Each upright of a carton palletizer ends in a front post, and the hoist's bearing deck is bolted down on top of it. This part closes the post and takes the bolts.

- Post: steel tube 150 x 200 mm with 8 mm walls, cut square; the part is joined to it for good.
- Skin and hood: a 3 mm skin lies flat on one 150 mm side of the post and runs on up to the deck. A 2 mm hood lies flat on one 200 mm side, from 10 mm below the post's end upward. Nothing may stand proud under them.
- Deck: 20 mm plate lying flat on the part. Two M16 x 40 bolts come down through it, 100 mm apart on the centre line of the 150 mm width, 50 mm to each side of the post's centre.
- The deck's upper face lies 40 mm above the post's end.
- The bolts can't be held from below, as the post is closed.
- Load: chains and hoist drive press each upright's deck down with up to 9 kN, shared with a rear post.
- Dry hall, painted. 60 a year.

The bolts can't have nuts, so the part itself must hold the threads. With 20 mm left between post and deck, it becomes a 20 mm plate in S235, flame cut and bevelled, then drilled and tapped M16 right through. The bolts reach 20 mm past the deck, so they use the whole thickness, 1.25 times their diameter.

The outline is the post's own 150 x 200. The plate covers the 8 mm walls all round, so the downward load passes straight into them, and it is welded round the outside. A square edge, flush with the post, would leave the weld no groove; ground flush for skin and hood, the bead would lose most of its throat. So the plate's lower edge has a bevel of 5 mm at 45 degrees all round, which the weld fills before it is ground. The 3 mm of wall that still touches the plate would take even the whole 9 kN at about 5 MPa. A plate set inside the tube would need a closer fit and would hang on its weld alone.

The two holes lie on the centre line, 50 to each side of the middle. That leaves 42 mm from each hole's centre to the nearest inner wall, so the threads stay well clear of the weld's heat. Sixty a year call for no tooling.

The part in build123d (millimetres):

```python
"""Front post cap."""

from types import SimpleNamespace as Sizes
from build123d import *

UP = (0, 0, 1)


def grid(xs, ys):
    return [(x, y) for x in xs for y in ys]


def pair(apart, middle=0):
    return (middle - apart / 2, middle + apart / 2)


def rect(x0, x1, y0, y1):
    return [(x0, y0), (x1, y0), (x1, y1), (x0, y1)]


def centred(wide, high, x=0, y=0):
    return rect(*pair(wide, x), *pair(high, y))


RHS_150_200 = (150, 200, 8)
MAST = Sizes(wide=600, inner=930, middle=1030, outer=1130, sole=60, foot=80, head=3740, plate=15, slab=20, skin=3)
CAP_BOLTS = pair(100)
WELD_BEVEL = 5  # round the lower edge: the weld to the post fills it and is ground flush


def plate(thick, outline, *holes, windows=(), corner=0, edge=0):
    """A flat piece on z = 0. Each of holes is (diameter, spots); windows are outlines; edge is the break on outline and windows."""
    with BuildPart() as piece:
        with BuildSketch() as face:
            Polygon(*anticlockwise(outline), align=None)
            if corner:
                fillet(face.vertices(), corner)
            for window in windows:
                Polygon(*anticlockwise(window), align=None, mode=Mode.SUBTRACT)
            for d, spots in holes:
                with Locations(*spots):
                    Circle(d / 2, mode=Mode.SUBTRACT)
        extrude(amount=thick, dir=UP)
        if edge:
            chamfer([rim for side in piece.faces().filter_by(Plane.XY) for rim in side.edges() if not rim.is_closed], edge)
    return piece.part


def anticlockwise(points):
    area = sum(a[0] * b[1] - a[1] * b[0] for a, b in zip(points, points[1:] + points[:1]))
    return points if area > 0 else points[::-1]


with BuildPart() as cap:
    add(plate(MAST.slab, centred(*RHS_150_200[:2]), (16, grid([0], CAP_BOLTS))))
    chamfer([rim for rim in cap.edges().group_by(Axis.Z)[0] if not rim.is_closed], WELD_BEVEL)

result = cap.part
```
